This rail closes the top of a storage bench's rear wall, carries the lid's hinges and takes part of the sitters' weight. It spans 1,172 mm between two 18 mm thick legs; their mortises, 25.2 × 8.2 and 23 deep, are centred 28 mm below the rim. From the rail's middle, three butt hinges sit at 0 and ±484. Each is 65 long over its pin and 6 thick when shut, with screws at 0 and ±24 from its own middle, on the rail's centreline. The shut lid lies 0.5 above the rim. Two lid battens, 36 wide, reach 10 mm over the rail from inside at ±312.5, their undersides 9.5 below the rim, and press down with about 400 N each. A post's tenon, 25 × 8 × 22, enters from below at the middle. The top wall slat begins 56 below the rim. Outdoors; 6,000 a year.

Oiled acacia, 50 × 18, fits above the top slat and lies flush with the legs. The tenons are 25 × 8 × 22 and set 3 mm below the rail's middle to meet the mortises; shoulders all round hide the joint.

The hinge recesses are 66 long and 5.5 deep: the hinge's 6 mm less the lid's 0.5 clearance. Pilots of 2.5 mm go 15 deeper, which still leaves 6.5 mm above the post's mortise at the middle.

The batten seats are 42 wide and reach 13 in, leaving a 5 mm lip outside that hides them. They are 9.7 deep, so the battens hang 0.2 free and the hinges locate the lid until somebody sits.

The weakest section is at the middle, between recess and mortise. Without help from the post, 400 × 273.5 = 109 N m gives about 30 MPa there, well below what acacia bears.

CAD program (CadQuery, mm):

```python
"""Rear top rail. The origin is its middle, 25 below the rim; +Y is up and +Z is the outside."""

import cadquery as cq

LENGTH = 1300
EASE = 2  # radius on the long edges of all wood
FRAME_W, FRAME_T = 50, 18  # rails, uprights, stiles and lid members
SLAT_W = 36  # slats and battens
FIT = 0.2  # room for glue
TENON_L, TENON_W, TENON_T = 22, 25, 8  # round-edged, so that it fills its mortise
TENON_SET = 3  # at a frame's corner the tenon is set inward, for 15 of wood beyond the mortise
MORTISE_L, MORTISE_DEPTH = TENON_W + FIT, TENON_L + 1
LEAD_IN = 1.5  # chamfer on the tenons' ends
LID_GAP = 0.5  # the hinges hold the shut lid clear of the rim, so that it can't bind
BODY_L = 1268
LEG_W = 48
SPAN = BODY_L - 2 * LEG_W
LID_SLAT_T = 10
FIELD = (LENGTH - 3 * FRAME_W) / 2
FIELD_X = (FIELD + FRAME_W) / 2
BEARING = 10
SEAT_L, SEAT_W, POCKET_R = SLAT_W + 6, BEARING + 3, 5
LID_BATTEN_X = (-FIELD_X, FIELD_X)
FRONT_SEAT_DEPTH = LID_SLAT_T - LID_GAP  # in the front wall's top rail, where the shut lid rests
REAR_SEAT_DEPTH = FRONT_SEAT_DEPTH + FIT  # free beside the hinges, until a sitter presses it home
PILOT = 2.5
PILOT_DEPTH = 15
HINGE_X = (-484, 0, 484)
HINGE_L = 63
KNUCKLE = 6
PIN_HEAD_H = 1
HINGE_HOLE_X = (-24, 0, 24)
RECESS_L, RECESS_DEPTH = HINGE_L + 2 * PIN_HEAD_H + 1, KNUCKLE - LID_GAP
HINGE_SCREW_X = [x + dx for x in HINGE_X for dx in HINGE_HOLE_X]


def stick(length, width, thickness):
    return cq.Workplane().box(length, width, thickness).edges("|X").fillet(EASE)


def tenons(span, inward=0):
    """Both tenons of a member, set by inward toward +Y."""
    tenon = (
        cq.Workplane("YZ", origin=(span / 2, inward, 0))
        .slot2D(TENON_W, TENON_T)
        .extrude(TENON_L)
        .faces(">X")
        .edges()
        .chamfer(LEAD_IN)
    )
    return tenon.mirror("YZ", union=True)


def tenoned(span, inward=0):
    return stick(span, FRAME_W, FRAME_T).union(tenons(span, inward))


def edge(side, width=FRAME_W):
    """The narrow face at +Y (side 1) or -Y (side -1)."""
    return cq.Workplane(
        cq.Plane(origin=(0, side * width / 2, 0), xDir=(1, 0, 0), normal=(0, side, 0))
    )


def mortises(workplane, places):
    return (
        workplane.pushPoints([(x, 0) for x in places])
        .slot2D(MORTISE_L, TENON_T + FIT)
        .extrude(-MORTISE_DEPTH)
    )


def seats(depth):
    """For the lid battens, in a top rail's upper edge; open toward the inside of the box."""
    return (
        edge(1)
        .pushPoints([(x, FRAME_T / 2) for x in LID_BATTEN_X])
        .rect(SEAT_L, 2 * SEAT_W)
        .extrude(-depth)
        .edges("|Y")
        .fillet(POCKET_R)
    )


recesses = (
    edge(1)
    .pushPoints([(x, 0) for x in HINGE_X])
    .rect(RECESS_L, FRAME_T)
    .extrude(-RECESS_DEPTH)
)
pilots = (
    edge(1)
    .pushPoints([(x, 0) for x in HINGE_SCREW_X])
    .circle(PILOT / 2)
    .extrude(-(RECESS_DEPTH + PILOT_DEPTH))
)

result = (
    tenoned(SPAN, -TENON_SET)
    .cut(mortises(edge(-1), [0]))
    .cut(seats(REAR_SEAT_DEPTH))
    .cut(recesses)
    .cut(pilots)
)
```
